- Houses an air piston and guides three gripper jaws at 0/120/240°. Heights run from the mounting face.
- Piston: Ø40, z 8.3–20.3, rises 12.2; its Ø25 hollow, floor z 16.3, is the opening stop.
- Cap: Ø41.9, z 3.75–7.35; 42 mm retaining ring behind.
- Rod: Ø12, seal 12×16×3. Cam: hub Ø18, arms 5.7 wide to radius 18.5, z 39.5–47.3, rises 12.2.
- Jaws: foot 10 wide from z 42.5, wings 18 wide at z 49–56, neck 8 wide; 156 N at z 94; travel 10.
- End plate: Ø37.2×1, top z 61; M3 screws, radius 13.5, at 60/180/300°.
- Adapter: 42 h7 spigot, 1.8 high; radius 26.5: M5 rear at jaws, front midway; 4 mm dowels at 97.5/277.5°.
- M5 fittings, 0.6 MPa; magnetic switches: grooves 5 mouth, 6.4 inside, 7 deep.
- 3,000 yearly; dry.

The outline and the switch grooves run lengthwise, so I cut the body from an extruded 6061-T6 bar, then turn, mill and hard anodise it. Aluminium also lets the switches sense the piston.

The jaws' tipping load wants long slots. Three lobes, 30 wide, carry them to radius 41; behind z 38.5 the barrel is turned to 62.

A 6 mm wall parts cylinder from cam and is the cam's closing stop. Its boss, 24 across and 5 high, holds the rod seal and enters the piston's hollow, which lands on it after 12.2 mm.

The cap's seat is bored 42.05 and runs out to the mounting face. Anodising brings it to about 42.025, so its mouth also centres the spigot.

Pockets 3 mm deep below the slots take the cam's arms. The front screws' counterbores open outward as U-shaped pockets. The thinnest pressure wall is 2.7 mm, beside the front screw holes: 0.6 × 21 / 2.7 = 4.7 MPa.

The part in CadQuery (millimetres):

```python
"""Body."""

import cadquery as cq
from math import cos, hypot, isclose, radians, sin, sqrt, tan

BODY_H = 61
BARREL_D, BARREL_H = 62, 38.5
HEAD_D = 62.6
LOBE_D, LOBE_W, LOBE_BLEND, LOBE_CORNER = 82, 30, 5, 1
LOBE_BEVEL_W, LOBE_BEVEL = 3, 30
LOBE_BEVEL_H = LOBE_BEVEL_W * tan(radians(LOBE_BEVEL))
JAWS = 3
BETWEEN = 180 / JAWS  # from a jaw to the next mounting hole and plate screw
EDGE = 0.3  # edge break
LEAD_IN = 0.5
SEAL_TAPER, SEAL_LEAD_L = tan(radians(20)), 1  # lead-ins that a seal passes
SEAL_LEAD = SEAL_LEAD_L * SEAL_TAPER
SWITCH_ANGLES = [40, 80, 160, 200]
SWITCH_FLOOR_R, SWITCH_LIP_R = 24, 28
SWITCH_W, SWITCH_MOUTH, SWITCH_CORNER = 6.4, 5, 0.3
MOUNT_R = 26.5
MOUNT_HOLE_D, MOUNT_POCKET_D, MOUNT_POCKET_DEPTH = 5.5, 9.5, 11
MOUNT_THREAD_DEPTH, MOUNT_DRILL_DEPTH = 10, 12.5
DOWEL_D, SPIGOT_D = 4, 42
DOWEL_HOLE_D = DOWEL_D + 0.04  # hole and slot; 4 H9 when anodised, a slip fit
DOWEL_DEPTH, DOWEL_ANGLE, DOWEL_SLOT_L = 4, 277.5, 6
DOWEL_DRILL_D, DOWEL_DRILL_DEPTH = 3.8, 4.6  # room ahead of the reamer
M3 = (3, 0.5, 2.5, 4.8)
M5 = (5, 0.8, 4.2, 5.6)
DRILL_POINT = 140
OPEN_PORT, CLOSE_PORT = (320, 9), (280, 31)
PORT_FACE_D, PORT_FACE_R = 10.5, 30
PORT_THREAD_DEPTH, PORT_DRILL_DEPTH, ORIFICE_D = 4.5, 6, 1
BORE_D, BORE_END = 40, 33.5
SEAT_D, SEAT_END = SPIGOT_D + 0.05, 7.5  # the cap's seat; its mouth is the centring recess, 42 H9 when anodised
SEAT_TAPER, SEAT_LEAD_L = tan(radians(30)), 0.6  # lead-ins for the cap's O-ring, at the mouth and behind the ring groove
SEAT_LEAD = SEAT_LEAD_L * SEAT_TAPER
RING_GROOVE_D, RING_GROOVE_W, RING_Z = 44.5, 1.85, 2  # for a DIN 472 ring of 42
BOSS_D, BOSS_TOP = 24, 28.5
ROD_HOLE_D, ROD_ENTRY_D = 12, 13
GLAND_D, GLAND_Z, GLAND_W = 16, 30, 3.5  # groove for a 12 x 16 lip seal
WALL_TOP = 39.5
CHAMBER_D, CHAMBER_REACH = 20, 24
FLOOR_Z, WING_Z0, WING_Z1 = 42.5, 49, 56
FOOT_W, WING_W, NECK_W = 10, 18, 8
RECESS_D = 37.6
PLATE_T = 1
PLATE_Z = BODY_H - PLATE_T
SCREW_R = 13.5
SCREW_THREAD_DEPTH, SCREW_DRILL_DEPTH = 6, 7.5


def polar(r, angle):
    return r * cos(radians(angle)), r * sin(radians(angle))


def turned(outline):
    """A closed outline of (radius, z), revolved about the z axis."""
    return cq.Workplane("XZ").polyline(outline).close().revolve(360, (0, 0, 0), (0, 1, 0))


def turn(shape, angle):
    """The shape, turned about the z axis."""
    return shape.rotate((0, 0, 0), (0, 0, 1), angle)


def cut_around(body, tool, start=0):
    """Cut the tool from the body once per jaw, from the start angle on."""
    for i in range(JAWS):
        body = body.cut(turn(tool, start + i * 360 / JAWS))
    return body


def point(d):
    """Length of a drill's point."""
    return d / 2 / tan(radians(DRILL_POINT / 2))


def tapped_hole(thread, depth, drilled):
    """A blind, countersunk tapped hole, from z = 0 down."""
    d, _, core, sink = thread
    return turned([(0, 0), (sink / 2, 0), (d / 2, (d - sink) / 2), (d / 2, -depth),
                   (core / 2, -depth), (core / 2, -drilled), (0, -drilled - point(core))])


def head():
    """The head: a cylinder with three lobes."""
    r, half = LOBE_D / 2, LOBE_W / 2
    corner = sqrt(r**2 - half**2)
    arm = (
        cq.Workplane("XY")
        .moveTo(0, -half)
        .lineTo(corner, -half)
        .threePointArc((r, 0), (corner, half))
        .lineTo(0, half)
        .close()
        .extrude(BODY_H)
        .edges("|Z").edges(">X")
        .fillet(LOBE_CORNER)
    )
    solid = cq.Workplane("XY").circle(HEAD_D / 2).extrude(BODY_H)
    for i in range(JAWS):
        solid = solid.union(turn(arm, i * 360 / JAWS))
    return (
        solid.edges("|Z")
        .filter(lambda e: abs(hypot(e.Center().x, e.Center().y) - HEAD_D / 2) < 0.01)
        .fillet(LOBE_BLEND)
    )


def switch_groove():
    """A switch groove along the body, at angle 0."""
    w, mouth, end = SWITCH_W / 2, SWITCH_MOUTH / 2, HEAD_D / 2 + 1
    return (
        cq.Workplane("XY")
        .polyline([(SWITCH_FLOOR_R, -w), (SWITCH_LIP_R, -w), (SWITCH_LIP_R, -mouth), (end, -mouth),
                   (end, mouth), (SWITCH_LIP_R, mouth), (SWITCH_LIP_R, w), (SWITCH_FLOOR_R, w)])
        .close()
        .extrude(BODY_H)
        .edges("|Z").edges("not >X")
        .fillet(SWITCH_CORNER)
    )


def inside():
    """The turned inside of the body, from the rear face to the front one."""
    seat, bore, hole, recess = SEAT_D / 2, BORE_D / 2, ROD_HOLE_D / 2, RECESS_D / 2
    groove, groove_end = RING_GROOVE_D / 2, RING_Z + RING_GROOVE_W
    return turned([
        (0, 0), (seat + SEAT_LEAD, 0), (seat, SEAT_LEAD_L),
        (seat, RING_Z), (groove, RING_Z), (groove, groove_end), (seat + SEAT_LEAD, groove_end), (seat, groove_end + SEAT_LEAD_L),
        (seat, SEAT_END), (bore + SEAL_LEAD, SEAT_END), (bore, SEAT_END + SEAL_LEAD_L),
        (bore, BORE_END), (BOSS_D / 2, BORE_END), (BOSS_D / 2, BOSS_TOP + LEAD_IN), (BOSS_D / 2 - LEAD_IN, BOSS_TOP), (ROD_ENTRY_D / 2, BOSS_TOP),
        (ROD_ENTRY_D / 2, GLAND_Z), (GLAND_D / 2, GLAND_Z), (GLAND_D / 2, GLAND_Z + GLAND_W), (hole, GLAND_Z + GLAND_W),
        (hole, WALL_TOP - LEAD_IN), (hole + LEAD_IN, WALL_TOP), (CHAMBER_D / 2, WALL_TOP),
        (CHAMBER_D / 2, PLATE_Z), (recess, PLATE_Z), (recess, BODY_H - EDGE), (recess + EDGE, BODY_H), (0, BODY_H),
    ])


def port_plane(angle, z):
    """The spot face of an air port."""
    return cq.Plane(origin=(*polar(PORT_FACE_R, angle), z), xDir=(0, 0, 1), normal=(*polar(1, angle), 0))


barrel, lobe = BARREL_D / 2, LOBE_D / 2
outside = turned([(0, 0), (barrel - LEAD_IN, 0), (barrel, LEAD_IN), (barrel, BARREL_H), (lobe + LOBE_BEVEL_W, BARREL_H),
                  (lobe + LOBE_BEVEL_W, BODY_H - 2 * LOBE_BEVEL_H), (lobe - LOBE_BEVEL_W, BODY_H), (0, BODY_H)])
screw_hole = tapped_hole(M3, SCREW_THREAD_DEPTH, SCREW_DRILL_DEPTH)
mount_thread = tapped_hole(M5, MOUNT_THREAD_DEPTH, MOUNT_DRILL_DEPTH)
port_thread = tapped_hole(M5, PORT_THREAD_DEPTH, PORT_DRILL_DEPTH)

# Counterbores that are open to the outside, and the chamfer round the front face
pocket = (
    cq.Workplane("XY", origin=(MOUNT_R + MOUNT_POCKET_D / 2, 0, BODY_H))
    .slot2D(2 * MOUNT_POCKET_D, MOUNT_POCKET_D)
    .extrude(-MOUNT_POCKET_DEPTH)
)
body = cut_around(head(), pocket, BETWEEN)
body = body.faces(">Z").edges().chamfer(EDGE)

# Switch grooves; barrel and lobe bevels; cylinder, rod hole, cam chamber and plate recess
groove = switch_groove()
for angle in SWITCH_ANGLES:
    body = body.cut(turn(groove, angle))
body = body.intersect(outside).cut(inside())

# Guideways
for width, z0, z1 in ((FOOT_W, FLOOR_Z, WING_Z0), (WING_W, WING_Z0, WING_Z1), (NECK_W, WING_Z1, BODY_H)):
    way = cq.Workplane("XY", origin=(0, 0, z0)).box(LOBE_D, width, z1 - z0, centered=(False, True, False))
    body = cut_around(body, way)

# Pockets for the cam's arms
arm_pocket = (
    cq.Workplane("XY", origin=(CHAMBER_REACH / 2, 0, WALL_TOP))
    .slot2D(CHAMBER_REACH, NECK_W)
    .extrude(FLOOR_Z - WALL_TOP)
)
body = cut_around(body, arm_pocket)

# Mounting holes, chamfered at both ends
mount_hole = cq.Workplane("XY", origin=(MOUNT_R, 0, 0)).circle(MOUNT_HOLE_D / 2).extrude(BODY_H)
body = cut_around(body, mount_hole, BETWEEN)
body = (
    body.edges("%CIRCLE")
    .filter(lambda e: isclose(e.radius(), MOUNT_HOLE_D / 2))
    .chamfer(EDGE)
)

# Threads for the end plate
body = cut_around(body, screw_hole.translate((SCREW_R, 0, PLATE_Z)), BETWEEN)

# Rear threads, dowel hole and dowel slot
body = cut_around(body, mount_thread.rotate((0, 0, 0), (1, 0, 0), 180).translate((MOUNT_R, 0, 0)))
dowel_hole = cq.Workplane("XY", origin=(MOUNT_R, 0, 0)).circle(DOWEL_HOLE_D / 2).extrude(DOWEL_DEPTH)
dowel_slot = cq.Workplane("XY", origin=(MOUNT_R, 0, 0)).slot2D(DOWEL_SLOT_L, DOWEL_HOLE_D).extrude(DOWEL_DEPTH)
body = body.cut(turn(dowel_hole, DOWEL_ANGLE)).cut(turn(dowel_slot, DOWEL_ANGLE - 180))
dowels = [polar(MOUNT_R, DOWEL_ANGLE), polar(MOUNT_R, DOWEL_ANGLE - 180)]
body = (
    body.faces("<Z").edges()
    .filter(lambda e: any(hypot(e.Center().x - x, e.Center().y - y) < DOWEL_SLOT_L / 2 for x, y in dowels))
    .chamfer(EDGE)
)
dowel_drill = turned([(0, 0), (DOWEL_DRILL_D / 2, 0), (DOWEL_DRILL_D / 2, DOWEL_DRILL_DEPTH),
                      (0, DOWEL_DRILL_DEPTH + point(DOWEL_DRILL_D))])
body = body.cut(dowel_drill.translate((*polar(MOUNT_R, DOWEL_ANGLE), 0)))

# Air ports
for port in (OPEN_PORT, CLOSE_PORT):
    plane = port_plane(*port)
    spot_face = cq.Workplane(plane).circle(PORT_FACE_D / 2).extrude(barrel - PORT_FACE_R + 1)
    orifice = cq.Workplane(plane).circle(ORIFICE_D / 2).extrude(-(PORT_FACE_R - BORE_D / 2 + 1))
    body = body.cut(spot_face).cut(port_thread.val().moved(plane.location)).cut(orifice)

result = body
```
